In each pole of a circuit breaker, a small lever holds the latch. An overload turns it 13° and frees the latch; a spring must then bring it back. Please design that spring.

- The lever has a round hub on its face, 4.4 mm across and 2.4 mm high. Over the hub, the case comes down to 2.55 mm above that face.
- Post to push against: 2.1 mm across, 4.7 mm from the hub's axis, 1.6 mm high above the face.
- Peg on the lever: 1.6 mm across, 5.5 mm from the axis, 3.2 mm high. Seen from the hub's free end, it rests 51° clockwise of the post. Tripping moves it toward the post.
- Moment: about 0.9 N mm at rest and at most 1.5 N mm when tripped, because a weak thermal strip has to turn two such levers at once.
- Dry, closed case.
- 400,000 a year.

A torsion spring round the hub fits the low space and pushes post and peg apart directly. It is wound from spring steel wire, with two straight legs that reach 1 mm past the points where they touch.

**Wire and turns.** 0.3 mm wire in 3.6 turns of 5.3 mm mean diameter gives 206,000 × 0.3⁴ / (64 × 5.3 × 3.6) = 1.4 N mm per radian. A preload of 40° makes 0.95 N mm at rest, and 53° makes 1.3 N mm when tripped. Wire of 0.4 mm would be three times as stiff and break the 1.5 limit.

**Free shape.** The program draws the spring as fitted, with the lever at rest and the 40° already wound in. Made to that shape, it would give no moment at rest. It must be wound with the peg's leg 40° further from the post: 3.63 − 40/360 = 3.51 turns, of 5.3 × 3.63 / 3.51 = 5.47 mm mean diameter.

**Fit.** The turns lie 0.07 mm apart, so they don't rub. The coil is 3.6 × 0.37 + 0.3 = 1.6 mm high, within the 2.55. Tripping winds it tighter, but its 5.0 mm bore shrinks by only about 0.05 and stays clear of the 4.4 mm hub.

**Stress.** 32 × 1.3 / (π × 0.3³) is about 490 MPa, low for spring wire.

The part in build123d (millimetres):

```python
"""Trip spring, drawn as fitted with the lever at rest; free, the peg's leg stands 40 degrees further clockwise.

About the hub's axis, with z toward the hub's free end; z = 0 is the middle of the wire at the post's leg, 0.35 above the lever's face.
"""

from math import acos, atan2, cos, degrees, hypot, radians, sin, sqrt
from build123d import *

def polar(r, angle, centre=(0, 0)):
    return centre[0] + r * cos(radians(angle)), centre[1] + r * sin(radians(angle))


def heading(a, b):
    return degrees(atan2(b[1] - a[1], b[0] - a[0]))


POST, POST_R = (-4.7, -0.5), 1.1  # the post that the spring pushes against, and its radius
PEG_R = 0.8
TRIP_PEG = polar(5.5, 135)
TRIP_SPRING = (0.3, 2.65, 3, 40)
COIL_GAP = 0.07


def wire_along(edges, d):
    path = Wire(edges)
    return Solid.sweep(Face(Wire.make_circle(d / 2, Plane(path @ 0, z_dir=path % 0))), path, is_frenet=False)


def helix(r, pitch, start, wrap, z=0):
    """Edges of about half a turn each."""
    count = round(wrap / 180)
    rise = pitch * wrap / 360 / count
    return [Pos(Z=z + k * rise) * Rot(Z=start + k * wrap / count) * Edge.make_helix(pitch, rise, r).edge() for k in range(count)]


def torsion_layout(spring, fixed, fixed_r, moving):
    """Start angle, wrap and both leg lengths of a spring that winds tighter as the moving peg goes anticlockwise."""
    wire, r, turns, _ = spring
    pegs = (hypot(*fixed), r + wire / 2 + fixed_r), (hypot(*moving), r + wire / 2 + PEG_R)
    (lag, first), (lead, last) = [(degrees(acos(beside / far)), sqrt(far**2 - beside**2) + 1) for far, beside in pegs]
    start = heading((0, 0), fixed) + lag
    return start, 360 * turns + (heading((0, 0), moving) - lead - start) % 360, first, last


def torsion_path(spring, *pegs):
    start, wrap, first, last = torsion_layout(spring, *pegs)
    coil = helix(spring[1], spring[0] + COIL_GAP, start, wrap)
    a, b = coil[0] @ 0, coil[-1] @ 1
    return [Edge.make_line(a - Vector(polar(first, start + 90)), a), *coil, Edge.make_line(b, b + Vector(polar(last, start + wrap + 90)))]


TRIP_LEGS = (TRIP_SPRING, POST, POST_R, TRIP_PEG)

with BuildPart() as spring:
    add(wire_along(torsion_path(*TRIP_LEGS), TRIP_SPRING[0]))

result = spring.part
```
